- Corner leg of a dining table frame.
- Datum: the vertical line where the tenon planes of its side and end rails cross. x runs towards the side rails, y towards the end apron; heights are from the leg's foot.
- Side apron: tenon 65.8 high, 11.8 thick, 26 long, on y = 0, shoulder at x = 33, centred 625 up.
- Side stretcher: tenon 35.8 high, 11.8 thick, 29 long, same plane and shoulder, centred 336 up.
- End apron: tenon 65.8 high, 11.8 thick, 29 long, on x = 0, shoulder at y = 23, centred 625 up.
- Tenons have rounded edges and 2 mm root fillets. The aprons' outer faces lie 13 mm outside their tenon planes.
- Tabletop rests 676 up.
- A floor glide takes a 4 x 25 screw at (7, 2).
- Loads: 1,000 N down; 200 N sideways kick at the foot.
- 1,000 a year. All sizes in mm.

Two apron tenons meet at the same height, so their room inside the leg sets the layout. I make the leg 52 x 42 mm in pine, which puts its outer faces 6 mm proud of the aprons. The mortises are 12 mm wide and 30 mm deep. They break into each other by 3 mm, but the short side tenon stops 1.1 mm clear of the end one.

Above the apron mortises 18 mm of wood remains. A 200 N kick along the side rails gives 200 x 318 = 64 N·m at the stretcher mortise, or about 4 MPa. Towards the end apron no stretcher holds the leg, so a kick that way gives 200 x 592 = 118 N·m at the foot of the apron mortises, where the two cuts leave the least wood: about 10 MPa. Pine of grade C24 has a bending strength of 24 MPa, so it carries both.

The leg is sawn to 676 mm and routed. Mortises have round ends to suit the cutter and a 2 mm chamfer at the mouth, which clears the tenon's fillet. The long edges are rounded to 4 mm, and the foot has a 3 mm chamfer.

The part in CadQuery (millimetres):

```python
"""Right-hand leg. The origin is the middle of its foot; the brief's datum line stands at x = -7, y = -2."""

import cadquery as cq

HEIGHT = 720
TOP_T = 40
UNDERSIDE = HEIGHT - TOP_T
LEG_W, LEG_T, LEG_R, FOOT_CHAMFER = 52, 42, 4, 3
APRON_H, STRETCHER_Z, GLIDE_H = 90, 340, 4
GLIDE_SCREW = 25
GLIDE_PILOT_D = 2.5
LEG_L, APRON_Z = UNDERSIDE - GLIDE_H, UNDERSIDE - APRON_H / 2
MORTISE_W = 12
MORTISE_DEPTH = 30
MOUTH_CHAMFER = 2
RAIL_MORTISE_L = 36
APRON_MORTISE_L = 66
TENON_OUT, TENON_DROP = 2, 6  # tenons in the fixed legs sit outward, the aprons' also low: one way lines up
END_MORTISE_X, APRON_MORTISE_Z = (LEG_T - LEG_W) / 2 - TENON_OUT, APRON_Z - TENON_DROP - GLIDE_H
LOW_MORTISE = (STRETCHER_Z - GLIDE_H, RAIL_MORTISE_L)
LEG_MORTISES = [LOW_MORTISE, (APRON_MORTISE_Z, APRON_MORTISE_L)]


def mouth(centre, length):
    """Selects the edges round the mouth of an upright mortise."""
    x, y, z = centre
    r, h = MORTISE_W / 2 + 0.1, length / 2 + 0.1
    return cq.selectors.BoxSelector((x - r, y - r, z - h), (x + r, y + r, z + h))


# A leg that stands on the origin
leg = (
    cq.Workplane("XY")
    .box(LEG_W, LEG_T, LEG_L, centered=(True, True, False))
    .faces("<Z").edges().chamfer(FOOT_CHAMFER)
    .intersect(
        cq.Workplane("XY")
        .box(LEG_W, LEG_T, LEG_L, centered=(True, True, False))
        .edges("|Z").fillet(LEG_R)
    )
)

# mortised in its +X edge
for z, size in LEG_MORTISES:
    centre = (LEG_W / 2, -TENON_OUT, z)
    leg = (
        leg.copyWorkplane(cq.Workplane("YZ", origin=centre))
        .slot2D(size, MORTISE_W, 90)
        .cutBlind(-MORTISE_DEPTH)
    )
    leg = leg.faces(">X").edges(mouth(centre, size)).chamfer(MOUTH_CHAMFER)

# drilled for a glide
leg = (
    leg.copyWorkplane(cq.Workplane("XY"))
    .circle(GLIDE_PILOT_D / 2)
    .cutBlind(GLIDE_SCREW)
)

# and mortised in its +Y side for the end apron
centre = (END_MORTISE_X, LEG_T / 2, APRON_MORTISE_Z)
leg = (
    leg.copyWorkplane(cq.Workplane("XZ", origin=centre))
    .slot2D(APRON_MORTISE_L, MORTISE_W, 90)
    .cutBlind(MORTISE_DEPTH)
)
leg = leg.faces(">Y").edges(mouth(centre, APRON_MORTISE_L)).chamfer(MOUTH_CHAMFER)

result = leg
```
